We need a foot for a 16 kg stone measuring plate that stands on a workshop bench. Three identical feet carry it, so the yearly number is 15,000.

Each foot goes into a flat-floored round recess in the underside of the stone, 25.5 mm across and 1 mm deep, and rests on the bench. It must stay in the recess when the plate is lifted. The stone has to clear the bench by at least 2.5 mm under load.

The worst-placed foot carries 210 N straight down; keep its pressure below 0.5 MPa. Users also push the plate sideways with up to 25 N, and it should not slide. The bench is steel or wood, often wet with cutting oil and coolant.

A flat disc does the whole job. At 25 mm across it drops into the recess with 0.25 mm to spare all round, and its 491 mm² brings 210 N down to 0.43 MPa.

The thickness is 4 mm: 1 mm sits in the recess and 3 mm stands out, which leaves 0.5 mm for squash before the clearance is used up.

Nitrile rubber resists the oil and grips the bench. A hard grade, 90 Shore A, keeps the squash small. Grip on an oily bench still has to be tested.

An adhesive back holds the disc when the plate is lifted. Even if one disc took the whole 25 N push, the shear would be only 0.05 MPa, and the recess wall backs it up.

Discs of one thickness can be cut from adhesive-backed rubber on a steel-rule die, with no mould to make.

The part in FreeCAD (millimetres):

```python
"""Support pad. Disc of hard, oil-resistant rubber sheet, 90 Shore A, with an adhesive back."""

import FreeCAD as App
import Part
from FreeCAD import Vector

PAD_DIAMETER = 25
PAD_THICKNESS = 4

pad = Part.makeCylinder(PAD_DIAMETER / 2, PAD_THICKNESS)

result = pad
Part.show(result)
```
